A hinged contact on a fuse carrier turns on this pin. It moves only when the fuse blows or is rearmed, perhaps after years of standing still in the rain, and must then turn freely.

- Contact: two brass ears, 2.5 mm thick, 25 mm over their outer faces, with a 4 mm hole in one and a 3 mm hole in the other.
- Between them: a steel clamp with two 2 mm cheeks, 19 mm over the outside, with 4 mm holes.
- Load across the pin: up to 190 N, from the link's pull and the contact's stop.
- It goes in from one side, can't work loose, and need never come out.
- Room outside the ears: 3 mm at each end.
- Quantity: 30,000 a year.

Seizing is the danger here, so the pin is 304 stainless, bare, with 0.3 mm of play in the 4 mm holes. At 3.7 mm diameter the load is light: 95 N at each side, 2.75 mm from ear to cheek, bends it to less than 60 MPa.

A 6 mm head, 1.5 thick, stops it at one ear. At the other end the pin steps down to a 2.8 mm tenon, which passes the 3 mm hole and is peened over to 4.5 mm. The step lies 22.5 mm from the head, flush with the far ear's inner face. The peening therefore squeezes that ear against the step and can't draw the two ears together on the clamp.

Heading forms the head and extrudes the tenon from wire, with no cutting.

The model, in CadQuery:

```python
"""Knee pin."""

import cadquery as cq

clamp_t = 2
lower_gap = 15
pin_d = 3.7
pin_head_d = 6
pin_head_h = 1.5
tenon_d = 2.8
peen_d = 4.5
peen_h = 1.2
contact_t, contact_r, ear_play = 2.5, 2, 0.5
nose_r = contact_r + contact_t
lower_web = lower_gap + 2 * (clamp_t + ear_play - contact_r)
lower_grip = lower_web + 2 * nose_r

grip = lower_grip

shoulder, end = grip - contact_t, grip + peen_h

result = (
    cq.Workplane("XZ")
    .polyline([
        (0, -pin_head_h), (pin_head_d / 2, -pin_head_h), (pin_head_d / 2, 0), (pin_d / 2, 0), (pin_d / 2, shoulder),
        (tenon_d / 2, shoulder), (tenon_d / 2, grip), (peen_d / 2, grip), (peen_d / 2, end), (0, end),
    ])
    .close()
    .revolve(360, (0, 0), (0, 1))
    .faces("<Z").edges().fillet(1.2)
    .faces(">Z").edges().fillet(0.8)
)
```
